Needed: 2,880 a year. Two of these carry each track wheel of a small crawler on a fixed M14 bolt.

- The wheel turns on two sealed 6204 bearings (bore 20, width 14, inner ring 28.6 mm outside). Their outer faces are 35 mm from the wheel's middle.
- The outer rings are pressed into the wheel. The inner rings stand still and must slip on by hand.
- Steel plates on each side have their inner faces 44 mm from the wheel's middle. The bolt draws them in at 70 N m.
- None of that clamping force may pass through the bearings.
- Each wheel may carry 2.6 kN, in mud and water.

The clamping force needs its own path, so the two bushes meet at the wheel's middle and form a solid column between the plates. Each is 44 mm long: an 8.7 mm flange and a 35.3 mm sleeve. The flange therefore stands 0.3 mm off the inner ring. At 27 mm across, it can touch only that ring.

At this volume, free-cutting bar on the lathe is the cheap route. The journal is 19.99 mm over 14.6 mm of length, for a slip fit. Beyond it the sleeve drops to 19.5 mm, so the bearing slides over most of the length freely. The bore is 14.2 mm.

At 70 N m the bolt pulls about 25 kN. The chamfered tip has 110 mm² of face, so it sees about 226 MPa, which cold-drawn bar stands. Zinc plating keeps rust off, and the journal is turned to allow for its thickness.

The model, in FreeCAD:

```python
"""Axle bush, about z. z = 0 is the flange's inner face, 35.3 from the wheel's middle; the sleeve reaches down to that middle, and the flange up to the plate."""

import FreeCAD as App
import Part
from FreeCAD import Vector

WHEEL_WIDE = 80
WHEEL_DISH = 5
BEARING_6204 = (20, 28.6, 47, 14)
INNER_SLIP = 0.01
LEAD_IN = 0.5
BUSH_FLANGE_D, BUSH_BORE, BUSH_RELIEF_D = 27, 14.2, 19.5
WHEEL_FLOAT = 0.3  # at each inner ring: the bushes butt, so the bolt's pull never passes through the balls
BEARING_FACE = WHEEL_WIDE / 2 - WHEEL_DISH
BUSH_REACH, BUSH_JOURNAL = BEARING_FACE + WHEEL_FLOAT, BEARING_6204[0] - INNER_SLIP
BEAM_GAP = 44  # from the track's middle to each plate; welded 0.3 wider, and drawn in by the axle bolt at 70 N m
BUSH_FLANGE, BUSH_SEAT = BEAM_GAP - BUSH_REACH, BEARING_6204[3] + 2 * WHEEL_FLOAT

relief_top = -BUSH_SEAT - 2 * LEAD_IN
relief_bottom = -BUSH_REACH + LEAD_IN

flange = Part.makeCylinder(BUSH_FLANGE_D / 2, BUSH_FLANGE)
journal = Part.makeCylinder(BUSH_JOURNAL / 2, BUSH_SEAT, Vector(0, 0, -BUSH_SEAT))
taper = Part.makeCone(BUSH_RELIEF_D / 2, BUSH_JOURNAL / 2, 2 * LEAD_IN, Vector(0, 0, relief_top))
relief = Part.makeCylinder(BUSH_RELIEF_D / 2, relief_top - relief_bottom, Vector(0, 0, relief_bottom))
tip = Part.makeCone(BUSH_RELIEF_D / 2 - LEAD_IN, BUSH_RELIEF_D / 2, LEAD_IN, Vector(0, 0, -BUSH_REACH))
bore = Part.makeCylinder(BUSH_BORE / 2, BUSH_REACH + BUSH_FLANGE + 2, Vector(0, 0, -BUSH_REACH - 1))

bush = flange.multiFuse([journal, taper, relief, tip]).cut(bore).removeSplitter()

result = bush
Part.show(result)
```
